This is the upper centre plate of a 1.55 kg tracked quadcopter for damp, dusty mines; it places the four arms and carries the electronics. Measured from its centre, with the nose at -x, the 4 mm thick arms lie under it and run outward at 60.6° to the x axis from M3 pillar screws at (±30, ±20). Each arm has two 2.5 mm dowels standing 1 mm proud, 5 and 18 mm along it, and two M3 bolts 16 mm along and 6 mm either side; a second plate clamps the arms from below. Above sit a board stack on M3 at 30.5 mm square, pillars at (±80, ±17) and sensor posts at (±70, 0), all M3. A power connector of 8.2 × 16 mm comes up through it at (-54, 0), with M3 screws at y ±12.5. Each rotor lifts 10 N at 92 mm along its arm, and any arm must fit any corner although dowel spacing scatters by about 0.1 mm. We need five a year.

The plate has to place four interchangeable arms closely and otherwise just hold screws. A flat sheet of 6061-T6, 1.2 mm thick, does that: with the lower plate it forms two skins 5.2 mm apart, so bending at an arm root becomes push and pull in the sheets.

It is laser-cut, then the dowel seats are milled in one set-up. Each arm's inner dowel gets a round hole of 2.52 mm. The outer one gets a slot 2.52 mm wide and 3 mm long, lying along the arm. That gives ±0.25 mm for scatter in the spacing yet still holds the arm's angle. Two round holes this close would jam.

Ears reach out over the arm roots, about 86 mm across, and a 44 mm wide strip runs on to nose and tail, 172 mm long. Four windows take out metal between the screw positions. The connector's opening has 0.3 mm of room all round. Black anodising protects it from the damp.

The part in CadQuery (millimetres):

```python
"""Main plate. A round hole places each arm, and a slot along the arm clocks it."""

import math
import cadquery as cq

M3_CLEAR = 3.2
STATION_X = 75  # rotors, from the centre along x
TRACK_Y = 100  # rotors, from the centre along y
PLATE_T = 1.2
MID_PILLAR, END_PILLAR = (30, 20), (80, 17)
ARM_ANGLE = math.degrees(math.atan2(TRACK_Y - MID_PILLAR[1], STATION_X - MID_PILLAR[0]))
ARM_BOLT_AT = 16
ARM_BOLT_OFF = 6
DOWEL_D = 2.5
DOWEL_FIT = 0.02
DOWELS_AT = (5, 18)
DOWEL_SLOT_L = 3
FRAME_END, FRAME_HALF_W, PLATE_CORNER = 86, 22, 4
EAR = [(20, 28), (30.5, 44.5), (51, 33)]  # over an arm's root
MAIN_WINDOWS = [(0, 22, 40), (56, 16, 30), (-80, 5, 20), (80, 5, 20)]  # x, length, width
STACK_PITCH = 30.5
XT60_X = -54
XT60 = (8.2, 16, 14)
INLET_SCREW_Y = 12.5
IR_X = 70
QUADRANTS = [(-1, -1), (1, -1), (-1, 1), (1, 1)]  # front left, rear left, front right, rear right


def four(x, y):
    return [(sx * x, sy * y) for sx, sy in QUADRANTS]


def on_arm(along, off=0, sx=1, sy=1):
    c, s = math.cos(math.radians(ARM_ANGLE)), math.sin(math.radians(ARM_ANGLE))
    return sx * (MID_PILLAR[0] + along * c + off * s), sy * (MID_PILLAR[1] + along * s - off * c)


ARM_BOLTS = [on_arm(ARM_BOLT_AT, off, sx, sy) for sx, sy in QUADRANTS for off in (-ARM_BOLT_OFF, ARM_BOLT_OFF)]
ARM_DOWELS = [on_arm(along, 0, sx, sy) for sx, sy in QUADRANTS for along in DOWELS_AT]
INNER_DOWELS, OUTER_DOWELS = ARM_DOWELS[::2], ARM_DOWELS[1::2]
STACK_HOLES = four(STACK_PITCH / 2, STACK_PITCH / 2)
INLET_SCREWS = [(XT60_X, -INLET_SCREW_Y), (XT60_X, INLET_SCREW_Y)]


def frame_plate(*end):
    """The ears over the arm roots, and from there on to nose and tail."""
    quarter = EAR + list(end)
    half = [(-x, y) for x, y in reversed(quarter)] + quarter
    return (
        cq.Workplane("XY")
        .polyline([(x, -y) for x, y in half] + half[::-1])
        .close()
        .extrude(PLATE_T)
        .edges("|Z")
        .fillet(PLATE_CORNER)
        .pushPoints(ARM_BOLTS + four(*MID_PILLAR))
        .circle(M3_CLEAR / 2)
        .cutBlind(PLATE_T)
    )


def window(x, length, width, corner):
    return cq.Workplane("XY").center(x, 0).rect(length, width).extrude(PLATE_T).edges("|Z").fillet(corner)


def main_plate_blank():
    plate = (
        frame_plate((EAR[-1][0], FRAME_HALF_W), (FRAME_END, FRAME_HALF_W))
        .pushPoints(STACK_HOLES + four(*END_PILLAR) + [(-IR_X, 0), (IR_X, 0)] + INLET_SCREWS)
        .circle(M3_CLEAR / 2)
        .cutBlind(PLATE_T)
        .cut(window(XT60_X, XT60[0] + 0.6, XT60[1] + 0.6, 0.6))
    )
    for x, length, width in MAIN_WINDOWS:
        plate = plate.cut(window(x, length, width, 2))
    return plate


plate = (
    main_plate_blank()
    .pushPoints(INNER_DOWELS)
    .circle((DOWEL_D + DOWEL_FIT) / 2)
    .cutBlind(PLATE_T)
)
for p, (sx, sy) in zip(OUTER_DOWELS, QUADRANTS):
    slot = (
        cq.Workplane("XY")
        .pushPoints([p])
        .slot2D(DOWEL_SLOT_L, DOWEL_D + DOWEL_FIT, sx * sy * ARM_ANGLE)
        .extrude(PLATE_T)
    )
    plate = plate.cut(slot)

result = plate
```
